Needed: 50,000 a year of the top deck of a tube rack, which keeps 128 tubes upright on benches and in water baths. Datum: centre of its top face, x lengthwise, mm.

- Tubes: 10.8 diameter, 16 x 8, pitch 15.8 x 14.6, dropped in by hand.
- Twelve posts, 14 wide, swing in from outside and must stay caught. Inner faces: y ±59.7 at x ±46.5 and ±107; x ±129.2 at y ±37.5. A bar joins each end pair.
- Post windows, centred at z -1.5: throat 3.5 x 3.3, ending at a ledge 2.1 behind the inner face, then a pocket 6.6 wide and 0.9 deep.
- Post shelves are 3.6 wide and reach 1.6 inward, tops at z -3; at y ±32.5 on the end posts, z -1.5.
- Each pair of posts pulls outward with 3 N.
- Grid and posts may differ in shrinkage by 0.25%.
- Upside-down fitting must be impossible.
- 121 °C steam, -20 °C, ethanol, bleach. It must sink.

The posts' windows call for springy catches, and 128 openings at this volume call for a mould. I use injection-moulded polypropylene impact copolymer, as the homopolymer turns brittle near 0 °C, filled with barium sulphate to 1.2 g/cm³ so that it sinks.

The plate is 3 mm thick, to fit the throats. Its openings are 11.2 mm wide, with mouths rounded to 0.6 mm to lead the tubes in.

Each tab is a pair of prongs, 0.75 mm thick and 4.1 mm long. When centred, they close by 0.3 mm each in the throat, at 1.5 x 0.75 x 0.3 / 4.1² = 2.0% strain, and reopen behind the ledge. At x 107 the shrinkage difference is 0.27 mm, so the prongs get 0.3 mm of play a side. One prong of a pair there closes by 0.3 + 0.27 = 0.57 mm, at 3.8% strain, which the copolymer takes in a snap made once. Shoulders beside the inner side posts and the end pairs, where the difference is small, locate the grid within 0.2 mm.

On the long sides only 1.15 mm remains between tab slots and openings, so a 2.5 mm deep keel backs that web. Pockets clear the four higher shelves, which block an inverted grid.

The part in build123d (millimetres):

```python
"""Grid. Top deck with 128 openings and twelve split snap tabs; its top face is z = 0."""

import math
from build123d import *

LENGTH = 265
WIDTH = 126
DRAFT, FINE_DRAFT = 1, 0.5
COLUMNS, ROWS = 16, 8
PITCH_X, PITCH_Y = 15.8, 14.6
OPENING, OPENING_R, MOUTH_R = 11.2, 4.5, 0.6  # tube 1.5 hole: 11.0 to 11.6, with a lead-in
MARK_D, MARK_DEPTH, MARK_OUT = 2.4, 0.3, 9.5
RAIL_STEP = 0.3  # the posts' outer faces lie so far inside LENGTH x WIDTH
DECK_L, DECK_W, CORNER_R = LENGTH - 2 * RAIL_STEP, WIDTH - 2 * RAIL_STEP, 5
NOTCH_GAP, NOTCH_R = 1.8, 1  # beside a side post or an end pair
GRID_T = 3
RAIL_T = 3.3
POST_W = 14
EDGE_R = 0.4
SIDE_L, SIDE_X = 74.5, 76.75
END_L = 89
PLAY = 0.15  # a side
TAB_PLAY = 0.3
PRONG_T, SLIT = 0.75, 1.4
PRONG_L, PRONG_LEAN = 4.1, 0.7  # root to barb; the root stands in line with the catch, so that a pull doesn't open it
CATCH, BARB_L, BARB_LAND, BARB_RAMP = 0.3, 0.7, 0.3, 35
RELIEF_W, PRONG_ROOT_R = 1, 0.45  # slots beside the prongs
KEEL_T, KEEL_H = 1, 2.5  # under the web between a side tab's slots and the openings
RECESS_DEPTH = 0.9
THROAT_W = SLIT + 2 * (PRONG_T + TAB_PLAY)
LEDGE = RAIL_STEP + RECESS_DEPTH  # from the edge of LENGTH x WIDTH in to the ledge of a post's window
SHELF_W = 3.6
SHELF_OUT = 1.6
SHELF_PITCH = 10
KEY_H = 1.5  # one shelf of each end post stands higher, in a pocket: the grid can't be latched upside down
SHOULDER_L, SHOULDER_PLAY = 1.6, 0.2  # only near the middle of each side, where shrinkage hardly tells
SIDE_PANELS = [(Rot(0, 0, turn) * Pos(x, WIDTH / 2), SIDE_L) for turn in (0, 180) for x in (-SIDE_X, SIDE_X)]
END_PANELS = [(Rot(0, 0, turn) * Pos(0, LENGTH / 2), END_L) for turn in (90, 270)]
PANELS = SIDE_PANELS + END_PANELS
KEY_X = (END_L - POST_W - SHELF_PITCH) / 2
ON_EDGE = (Align.CENTER, Align.MIN)


def place(column, row, z):
    return [(column - (COLUMNS - 1) / 2) * PITCH_X, (row - (ROWS - 1) / 2) * PITCH_Y, z]


def post_centres(length):
    return [side * (length - POST_W) / 2 for side in (-1, 1)]


def posts(panels):
    return [frame * Pos(x, 0) for frame, length in panels for x in post_centres(length)]


def drafted(profile, z, height, angle=DRAFT):
    """A prism from level z, up or down, whose sides lean in by the angle."""
    root = Plane((0, 0, z), z_dir=(0, 0, height))
    with BuildPart() as prism:
        extrude(Pos(0, 0, z) * profile, amount=abs(height), dir=root.z_dir)
        draft(prism.faces().filter_by(Plane.XY, reverse=True), root, angle)
    return prism.part


def deck_outline(notches, depth, inset=0):
    """A deck with notches (frame, width) in its edge."""
    with BuildSketch() as outline:
        RectangleRounded(DECK_L - 2 * inset, DECK_W - 2 * inset, CORNER_R - inset)
        for frame, width in notches:
            with Locations(frame):
                Rectangle(width + 2 * (NOTCH_GAP + inset), 2 * (depth + inset), mode=Mode.SUBTRACT)
    return outline.sketch


def through_grid(profile, angle):
    """A prism through the grid, drafted both ways from the parting under the mouths."""
    return drafted(profile, -MOUTH_R, MOUTH_R, angle) + drafted(profile, -MOUTH_R, MOUTH_R - GRID_T, angle)


def opening():
    """The room of one opening: a square with a rounded mouth at z = 0, whose corners are filled by arcs."""
    bore = drafted(Rectangle(OPENING, OPENING), 0, -GRID_T, -FINE_DRAFT)
    with BuildPart() as cell:
        Box(PITCH_X, PITCH_Y, GRID_T, align=(Align.CENTER, Align.CENTER, Align.MAX))
        add(bore, mode=Mode.SUBTRACT)
        fillet(cell.faces().sort_by(Axis.Z)[-1].inner_wires()[0].edges(), MOUTH_R)
    beyond_mouth = OPENING + 3 * MOUTH_R
    return through_grid(RectangleRounded(beyond_mouth, beyond_mouth, OPENING_R), -FINE_DRAFT) - cell.part


def tab_slots(root):
    """The room round and between the two prongs of a tab, in a post's frame."""
    back = root + PRONG_L
    inside, outside, crest, tip = SLIT / 2, SLIT / 2 + PRONG_T, THROAT_W / 2 + CATCH, back + BARB_L
    nose = crest - (BARB_L - BARB_LAND) * math.tan(math.radians(BARB_RAMP))
    with BuildSketch() as prongs:
        Polygon((inside + PRONG_LEAN, root), (outside + PRONG_LEAN, root), (outside, back), (crest, back), (crest, back + BARB_LAND),
                (nose, tip), (inside, tip), (inside, back), align=None)
        mirror(about=Plane.YZ)
    with BuildSketch() as slots:
        with Locations((0, root)):
            Rectangle(2 * (outside + PRONG_LEAN + RELIEF_W), PRONG_L + BARB_L + RELIEF_W, align=ON_EDGE)
        add(prongs.sketch, mode=Mode.SUBTRACT)
        fillet(slots.vertices().group_by(Axis.Y)[0], PRONG_ROOT_R)
    return through_grid(slots.sketch, -FINE_DRAFT)


notch, root = RAIL_T + PLAY, PLAY - LEDGE - PRONG_L
notches = [(frame, POST_W) for frame in posts(SIDE_PANELS)] + END_PANELS
outline = deck_outline(notches, notch)
corners = [v for v in outline.vertices() if abs(v.X) < DECK_L / 2 - 2 * CORNER_R or abs(v.Y) < DECK_W / 2 - 2 * CORNER_R]
plate, one_opening, slots = drafted(fillet(corners, NOTCH_R), 0, -GRID_T), opening(), tab_slots(root)
web_y = (root + place(0, ROWS - 1, 0)[1] + OPENING / 2 - WIDTH / 2) / 2
keel = drafted(Pos(0, web_y) * SlotOverall(POST_W + 2 * NOTCH_GAP, KEEL_T), -GRID_T, -KEEL_H)
shoulder = through_grid(Pos(0, -notch) * RectangleRounded(2 * NOTCH_GAP, 2 * SHOULDER_L, EDGE_R), FINE_DRAFT)
beside = SHOULDER_PLAY + NOTCH_GAP
shoulders = [Rot(0, 0, turn) * Pos(side * (SIDE_X - SIDE_L / 2 - beside), WIDTH / 2) for turn in (0, 180) for side in (-1, 1)]
shoulders += [frame * Pos(side * (length / 2 + beside), 0) for frame, length in END_PANELS for side in (-1, 1)]
key_pocket = drafted(Pos(0, -notch) * Rectangle(SHELF_W + 2 * EDGE_R, 2 * (SHELF_OUT + EDGE_R)), -GRID_T, KEY_H + PLAY)
mark = Pos(place(0, ROWS - 1, 0)) * Pos(-MARK_OUT, 0) * drafted(Circle(MARK_D / 2), 0, -MARK_DEPTH)
with BuildPart() as grid:
    add(plate)
    fillet(grid.faces().sort_by(Axis.Z)[-1].edges(), MOUTH_R)
    with BuildSketch():
        with Locations(posts(PANELS)), Locations((0, root)):
            Rectangle(THROAT_W + 2 * RELIEF_W, -root, align=ON_EDGE)
    extrude(amount=-GRID_T)
    with Locations(posts(PANELS)):
        add(slots, mode=Mode.SUBTRACT)
    with Locations(posts(SIDE_PANELS)):
        add(keel)
    with Locations(shoulders):
        add(shoulder)
    with Locations([frame * Pos(side * KEY_X, 0) for frame, _ in END_PANELS for side in (-1, 1)]):
        add(key_pocket, mode=Mode.SUBTRACT)
    add(mark, mode=Mode.SUBTRACT)
    with GridLocations(PITCH_X, PITCH_Y, COLUMNS, ROWS):
        add(one_opening, mode=Mode.SUBTRACT)

result = grid.part
```
